- Before a screed's head is raised, this bolt must turn it level from up to 10 degrees of roll, and then hold it.
- The bolt slides parallel to the roll axis, 90 mm above it.
- Datum: the front end of its guide, a 40 mm bore 75 mm long.
- A seat on the rolling head faces the guide, 5 mm in front. It has a slot 40 mm wide and 19 mm deep, with its mouth opened to 46 mm by a taper 5.2 mm deep. There are 50 mm of free depth in front of the guide.
- An actuator pushes with 2,000 N over a 50 mm stroke. Its rod is 20 mm thick, with a 6 mm cross pin 10 mm from its end. Drawn back, the pin stands 88 mm behind the datum.
- Guide and seat are welded in and may shrink a little.
- Once the head is locked, its load must not push the actuator back.
- Mortar dust and water; 200 a year.

At 10 degrees the seat has moved 90 x sin 10 = 15.6 mm aside. A tip of 6 mm reaches 18.6 mm from the mouth's middle, inside its 23 mm, so it still catches.

Behind the tip, a cone of 30 degrees half angle does the levelling. With friction of 0.15 on cone and guide, where the bolt's overhang nearly doubles it, 2,000 N gives about 1,800 N sideways, or 160 N m on the head.

A cone alone would be pushed back by the load. So a parallel shank follows it, and at full stroke about 10 mm of shank stands in the slot. The shank is 39.6 mm, which leaves 0.4 mm for weld shrinkage.

The bolt is turned from C45 in two settings. A 20.5 mm socket in its rear takes the rod, and a 6 mm cross hole takes the pin. Drawn back, the tip is flush with the guide.

The part in CadQuery (millimetres):

```python
"""Lock bolt. Its cone draws the head level with 160 N m, friction counted; the shank then goes 10 into the seat, and the load is off the actuator.

z = 0 is the middle of the cross hole, and z runs toward the tip; with the bolt drawn back, the guide's front end is at z = 88.
"""

import math
import cadquery as cq

THICK = 7.94
CRADLE_X = 120
LOCK_D = 40
LOCK_SHUT = 150
LOCK_GUIDE_X = -126
LOCK_BOLT_D = LOCK_D - 0.4
LOCK_PIN_D = 6
LOCK_SOCKET, LOCK_SOCKET_D, LOCK_CONE, LOCK_TIP_D = (-15, 12), 20.5, 30, 6  # socket's mouth and floor from the bolt's cross hole; half the cone's angle, and its tip
LOCK_X = CRADLE_X - THICK

LOCK_SLANT = 2 * math.tan(math.radians(LOCK_CONE))  # diameter a length
LOCK_NOSE = LOCK_X - LOCK_SHUT - LOCK_GUIDE_X  # drawn back, the tip is flush with the guide

(mouth, floor), d = LOCK_SOCKET, LOCK_BOLT_D
bolt = (
    cq.Workplane("XZ")
    .polyline([
        (0, floor),
        (LOCK_SOCKET_D / 2, floor),
        (LOCK_SOCKET_D / 2, mouth + 0.5),
        (LOCK_SOCKET_D / 2 + 0.5, mouth),
        (d / 2 - 1, mouth),
        (d / 2, mouth + 1),
        (d / 2, LOCK_NOSE - (d - LOCK_TIP_D) / LOCK_SLANT),
        (LOCK_TIP_D / 2, LOCK_NOSE),
        (0, LOCK_NOSE),
    ])
    .close()
    .revolve(360, (0, 0, 0), (0, 1, 0))
)
cross_hole = cq.Workplane("XZ").circle(LOCK_PIN_D / 2).extrude(d, both=True)

result = bolt.cut(cross_hole)
```
